A delivery robot's depth camera, which works in infrared, looks out through a slit in the head and needs a dark cover that hides it and keeps dust and fingers out, 2,000 a year. The slit is 106.4 × 16.4 mm with 4.2 mm corners, in a painted wall 3 mm thick that is part of a cone: about 185 mm in radius at the slit and leaning forward at the top by 16 degrees. The camera looks 17 degrees down, and its face is about 7 mm behind the wall at the nearest point.

Polycarbonate can be tinted black to the eye and still pass infrared, and moulding gives the curve and the step in one shot.

The pane follows the wall's cone, so it looks like part of the head, and its lean puts it within a degree of square to the camera's view. It is 3 mm thick all over, without ribs or steps in the camera's path. At 106 × 16 mm it has 0.2 mm of gap all round, and its face lies 1.5 mm back from the painted surface, away from scratches.

It goes in from behind. A rim 4 mm wide and about 1.5 mm thick lies against the inside of the wall, stops the pane from being pushed out, and gives some 1,010 mm² for glue that nobody sees. That still leaves over 5 mm to the camera. The gate is on the rim, so that its mark is hidden as well.

The model, in CadQuery:

```python
"""Slit window, drawn where it sits in the robot: z counts from the floor, the z axis is the cone's, and the front looks toward -y."""

import cadquery as cq

WALL = 3
HEAD_R = 195
TAPE = 0.1
SCOOP_TOP = 915
SCOOP_DEEPEST = 826
SCOOP_LOW = 803
SCOOP_R = 169
SLIT_Z, SLIT_LENGTH, SLIT_HEIGHT = 880, 106, 16


def scoop_cone(inset):
    """The back wall of the camera's recess leans forward, over a sloping ledge."""
    lean, ledge = (HEAD_R - SCOOP_R) / (SCOOP_TOP - SCOOP_DEEPEST), (HEAD_R - SCOOP_R) / (SCOOP_DEEPEST - SCOOP_LOW)
    r, z = SCOOP_R - 1.15 * inset, SCOOP_DEEPEST - 0.33 * inset
    section = (
        cq.Sketch()
        .polygon([(0, z - 60), (r + 60 * ledge, z - 60), (r, z), (r + 130 * lean, z + 130), (0, z + 130), (0, z - 60)])
        .vertices(cq.selectors.NearestToPointSelector((r, z, 0)))
        .fillet(4 + inset)
    )
    return cq.Workplane("XZ").placeSketch(section).revolve(360, (0, 0, 0), (0, 1, 0))


def slit_prism(grow):
    return (
        cq.Workplane("XZ", origin=(0, -160, SLIT_Z))
        .rect(SLIT_LENGTH + 2 * grow, SLIT_HEIGHT + 2 * grow)
        .extrude(40)
        .edges("|Y")
        .fillet(4 + grow)
    )


rim = slit_prism(4).intersect(scoop_cone(WALL + TAPE / 2))
result = (
    slit_prism(0)
    .intersect(scoop_cone(1.5))
    .union(rim)
    .cut(scoop_cone(WALL + 1.5))
)
```
